Small compound gears with 2.00 mm bores turn on this fixed axle inside a greased gearbox, at up to 3,300 rpm. Measured back from the gearbox's mounting face, the front casting offers a 2.00 mm hole from 0 to 8.2 mm, the gears fill the space from there to 19.8 mm, and the rear casting has another 2.00 mm hole from 19.8 to 23 mm, where the motor begins. At stall the teeth push sideways with 69 N at 10.8 mm and 36 N at 14.2 mm; the axle must not turn or creep, the rear casting has to slide on during assembly, and 12,000 are needed a year.

It needs a tight end, a running length and a sliding end. One plain pin with two diameters gives all three: 2.02 mm over the front 8.2 mm, pressed into the casting, and 1.97 mm for the rest, which leaves the gears 0.03 mm of play and lets the rear casting slide on. The thin end goes through the front hole first.

At 22 mm long it sits flush with the mounting face, enters the rear casting by 2.2 mm and stays 1 mm off the motor. Held at both ends, it bends with 71 × 6 − 69 × 3.4 = 191 N·mm, or 255 MPa. Hardened 100Cr6 takes that easily and resists wear from the gears. It is cut from bright bar, faced and chamfered, then hardened and ground.

The model, in FreeCAD:

```python
"""Gear pin. It goes through the front casting thin end first, and its thick end is pressed in flush with the mounting face.

The thin end is z = 0, and the mounting face is z = 22.
"""

import FreeCAD as App
import Part
from FreeCAD import Vector

SHEET = 3
PLATE_L = 150
FACE_Y = PLATE_L / 2 - SHEET
FRONT_T = 4
SLEEVE_L = 12.5
REAR_T = 6.5
BOSS_H = 2.5
REAR_FLOOR = 2
STUD_H = 1.2
PIN_BORE, PIN_D, PIN_L = 2, 1.97, 22
BUSH_L = 11
BUSH_PROUD = 0.3  # the output shaft's bush stands this far out of the front casting, towards the gears
PRESS = 0.02
LEAD_IN = 0.3
REAR_Y = FACE_Y - FRONT_T - SLEEVE_L - REAR_T
BUSH_Y = FACE_Y + BOSS_H - BUSH_L
ROOM_Y = REAR_Y + REAR_FLOOR + STUD_H
ROOM_L = BUSH_Y + BUSH_PROUD - ROOM_Y
PIN_SEAT_L = FACE_Y - ROOM_Y - ROOM_L


def section(points):
    """A half section (radius, height), to be revolved about z."""
    corners = [Vector(x, 0, z) for x, z in points]
    return Part.Face(Part.makePolygon(corners + corners[:1]))


r, seat, step = PIN_D / 2, (PIN_BORE + PRESS) / 2, PIN_L - PIN_SEAT_L
pin = section([(0, 0), (r - LEAD_IN, 0), (r, LEAD_IN), (r, step), (seat, step + LEAD_IN), (seat, PIN_L - LEAD_IN), (seat - LEAD_IN, PIN_L), (0, PIN_L)]).revolve(Vector(0, 0, 0), Vector(0, 0, 1), 360)

result = pin
Part.show(result)
```
